The robot's head turns on one servo and nods on another. This piece joins the two. Its datum is the centre of the lower servo's output face: x forward, y left, z up.

Below: a hub 26 across with four M3 threads at 45° on an 18 circle. Above: a servo 44 across and 35 long, its axis along y at z 33. Its front face is at y 19.5 with four M3 threads at 45° on a 36 circle, and its 26 mm hub runs on to y 23, where the head's bracket turns. A round cover, 51 across, hides the servo from y 11.5 backward.

Each servo gives 6 N m at peak, and the head weighs about 0.8 kg. Up to z 15 the piece turns inside a collar that leaves a radius of 35. It turns 58° either way, over a fixed plate whose top is at z −0.5. On that plate, centred at x −33.5 when the head looks straight ahead, stands a rubber grommet for the head's leads, 14 across and up to z 1. Make 1,000 a year.

Two servo faces at right angles have to stay true to each other under 6 N m, so this is one milled piece of 6061-T6. Bent sheet would give the upper servo no bore to sit in.

The foot is 6 thick and lies on the lower hub with four countersunk screws. They are driven from above before the upper servo goes in; that servo then clears the foot by 5.

The upright is 10.5 thick. A 44.05 bore, 7.5 deep, centres the servo, and a 3 mm floor behind it takes four countersunk screws. The floor ends at y 22.5, which leaves 0.5 to the turning head bracket.

Round the bore the upright is 51 across, as the cover is, so the two read as one drum. That leaves a ring 3.5 thick. Its flanks run straight down to a base 34 wide, just over the foot's 32.

A flat underside would catch the grommet. The base's rear corner swings at a radius of 28, the grommet's lip begins at about 27, and from 47° to the left the corner would run up to 1 into the rubber. So the upright's underside is cut 1.5 higher from y 19 outward, and passes 0.5 above the grommet. What stays low swings at 25.5, inside the lip.

The model, in CadQuery:

```python
"""Neck bracket."""

import math
import cadquery as cq

NECK_RISE = 33
CLEAR = {2: 2.4, 2.5: 2.9, 3: 3.4, 4: 4.5, 5: 5.5}
SUNK_HEAD = 2.24  # ISO 10642 head, in diameters
LEAD = 0.4
GAP = 0.5  # between links that turn on each other
SERVO_D = 44
SERVO_FACE = 3.5
SERVO_HUB = 26
SERVO_PCD = 36
SERVO_OUT_PCD = 18
NECK_Y, NECK_BASE, NECK_D = 23, 6, 51
RELIEF_Y, RELIEF_H = 19, 1.5  # under the upright, from here outward: it passes over the leads' grommet

wall, r = NECK_Y - SERVO_FACE, SERVO_HUB / 2 + 3
inner, outer = wall - 7.5, NECK_Y - GAP

base = (
    cq.Workplane("XY")
    .moveTo(-r, inner)
    .lineTo(-r, 0)
    .threePointArc((0, -r), (r, 0))
    .lineTo(r, inner)
    .close()
    .extrude(NECK_BASE)
)

# The upright: a taut line round the servo's disc and two small corners of radius 1
top_r = NECK_D / 2
a = math.atan2(NECK_RISE - 1, -r) - math.acos((1 - top_r) / math.hypot(r, NECK_RISE - 1))
mid = (a - math.pi / 2) / 2
low = (r + math.cos(a), 1 + math.sin(a))
high = (top_r * math.cos(a), NECK_RISE + top_r * math.sin(a))
bend = (r + math.cos(mid), 1 + math.sin(mid))
upright = (
    cq.Workplane("XZ", origin=(0, inner, 0))
    .moveTo(-r, 0)
    .lineTo(r, 0)
    .threePointArc(bend, low)
    .lineTo(*high)
    .threePointArc((0, NECK_RISE + top_r), (-high[0], high[1]))
    .lineTo(-low[0], low[1])
    .threePointArc((-bend[0], bend[1]), (-r, 0))
    .close()
    .extrude(inner - outer)
)

# for the grommet
relief = cq.Workplane("XY", origin=(0, RELIEF_Y, 0)).box(
    2 * NECK_D, NECK_Y - RELIEF_Y, RELIEF_H, centered=(True, False, False)
)

# A bore with a lead-in, and a narrower hole on through its floor
seat_r, hub_r = (SERVO_D + 0.05) / 2, (SERVO_HUB + 1) / 2
seat = (
    cq.Workplane("XY", origin=(0, 0, NECK_RISE))
    .polyline([
        (0, inner),
        (seat_r + LEAD, inner),
        (seat_r, inner + LEAD),
        (seat_r, wall),
        (hub_r, wall),
        (hub_r, NECK_Y),
        (0, NECK_Y),
    ])
    .close()
    .revolve(360, (0, 0, 0), (0, 1, 0))
)

bracket = base.union(upright).cut(relief).cut(seat)

# Clearance holes with the countersink of ISO 10642
bracket = (
    bracket.copyWorkplane(cq.Workplane("ZX", origin=(0, outer, NECK_RISE)))
    .polarArray(SERVO_PCD / 2, 45, 360, 4)
    .cskHole(CLEAR[3], SUNK_HEAD * 3, 90)
)
bracket = (
    bracket.copyWorkplane(cq.Workplane("XY", origin=(0, 0, NECK_BASE)))
    .polarArray(SERVO_OUT_PCD / 2, 45, 360, 4)
    .cskHole(CLEAR[3], SUNK_HEAD * 3, 90)
)

result = bracket
```
